- A replaceable facing on the flat aluminium lid of a robot's cabinet. It takes the scuffs of a cable carrier that swings over the lid, and of tools laid down there.
- One lies on each side of an instrument column. Four a year.
- From the lid's middle, sideways: the column's foot ends at 44 mm and the lid at 223 mm.
- From the lid's middle, lengthways: lid screw heads begin at 137 mm, front and rear.
- The carrier can hang to about 10 mm above the lid.
- The lid seals the cabinet, so it must not be pierced. Rain and sun.

With 10 mm under the carrier and no holes allowed in the lid, the facing has to be thin and glued. I use 1.5 mm aluminium sheet, the same metal as the lid, so the two expand together and don't shear the glue.

It measures 256 × 150 mm. Lengthways it ends 9 mm short of the screw heads, so the lid can be opened with the facing in place. Sideways it is glued from 50 to 200 mm, which keeps it 6 mm off the column's foot.

The plate is symmetrical, so one piece serves both sides. The laser cuts it with 2 mm corners that don't catch a sleeve or a cable, and it is anodised for a harder skin. When it is worn, it is prised off and a new one glued down.

CAD program (CadQuery, mm):

```python
"""Lid plate, about the middle of its underside, which lies 125 mm sideways from the lid's middle. x runs lengthways, y sideways, z up."""

import cadquery as cq

LID_PLATE = (256, 150, 1.5)

result = (
    cq.Workplane("XY")
    .box(*LID_PLATE, centered=(True, True, False))
    .edges("|Z")
    .fillet(2)
)
```
